Air at up to 4.1 bar pushes a deburring tool's shaft forward; this piston turns the pressure into that push. Measure rearward from the shaft's end.

- Shaft: 9.99 mm diameter, with an M6 thread 10 mm deep in its end.
- Cylinder: 15 mm bore, hard anodised; its closed rear face lies at 18.5 mm when the shaft is fully out. The stroke is 8 mm.
- Seal: pneumatic U-cup, 12×15×2.1 mm.
- Polyurethane bumpers, 10×13.5×5 mm, end the stroke. The front one lies loose round the shaft, against the piston. The rear one has to travel with the piston.
- Loads: 72 N from the air. A free return ends on the front bumper with an estimated 0.8 kN, pulling shaft and piston apart.
- It is fitted from the open rear of the cylinder, with a screwdriver.
- Quantity: 400 a year.

Stroke and bumper leave 18.5 − 8 − 5 = 5.5 mm for the piston's body, and that is its length. It takes a seal groove 2.5 mm wide with a 12 mm root. The outside is 14.7 mm, so the seal touches the bore and the metal has 0.15 mm all round.

An M6 stud, 8 mm long, is turned in one with the body. Its thread relief is the weakest section, 4.6 mm across: 800 N / 16.6 mm² = 48 MPa. That is easy for 7075-T6, and aluminium keeps the moving mass down.

Behind the body a 10.3 mm boss grips the rear bumper's 10 mm bore, so the bumper needs no other fixing. The boss is only 3 mm high. The 5 mm bumper can therefore be squeezed by 2 mm before metal meets the cylinder's end.

A slot in the boss, 1.2 mm wide and 1.5 mm deep, takes the screwdriver. Stud, seat and groove are cut in one chucking, the boss in a second.

The model, in build123d:

```python
"""Axial piston."""

from build123d import *

EDGE, LEAD = 0.3, 0.5  # broken edge, lead-in chamfer
GLAND_W = 2
GLAND_DEPTH = 1.2
CUP_GLAND_W = 2.5
CUP_GLAND_DEPTH = 1.5
SLOT_W, SLOT_DEPTH = 1.2, 1.5
PISTON_D = 14.7
PISTON_L = 5.5
PISTON_GLAND = 1.5
PISTON_THREAD, PISTON_STUD_L, PISTON_BOSS_D, PISTON_BOSS_L = 6, 8, 10.3, 3


def gland(d, z, depth=GLAND_DEPTH, width=GLAND_W):
    """Corners of a seal's groove in the diameter d, from z upward, for a bore of the next whole size."""
    root = round(d) - 2 * depth
    return [(d, z), (root, z), (root, z + width), (d, z + width)]


PISTON_OUTSIDE = [
    (PISTON_THREAD - 1.4, -PISTON_STUD_L), (PISTON_THREAD, 0.7 - PISTON_STUD_L), (PISTON_THREAD, -2), (PISTON_THREAD - 1.4, -2), (PISTON_THREAD - 1.4, 0),
    (PISTON_D - 2 * EDGE, 0), (PISTON_D, EDGE), *gland(PISTON_D, PISTON_GLAND, CUP_GLAND_DEPTH, CUP_GLAND_W), (PISTON_D, PISTON_L - EDGE)]
PISTON_CROWN = [
    (PISTON_D - 2 * EDGE, PISTON_L), (PISTON_BOSS_D, PISTON_L), (PISTON_BOSS_D, PISTON_L + PISTON_BOSS_L - LEAD), (PISTON_BOSS_D - 2 * LEAD, PISTON_L + PISTON_BOSS_L)]


def half_section(outside, inside=None):
    """Sketch to revolve about Z, between two lists of (diameter, height) that both run upward."""
    inside = inside or [(0, outside[0][1]), (0, outside[-1][1])]
    with BuildSketch(Plane.XZ) as section:
        Polygon(*[(d / 2, z) for d, z in outside + inside[::-1]], align=None)
    return section.sketch


with BuildPart() as piston:
    revolve(half_section(PISTON_OUTSIDE + PISTON_CROWN), axis=Axis.Z)
    with Locations((0, 0, PISTON_L + PISTON_BOSS_L)):
        Box(2 * PISTON_D, SLOT_W, 2 * SLOT_DEPTH, mode=Mode.SUBTRACT)

result = piston.part
```
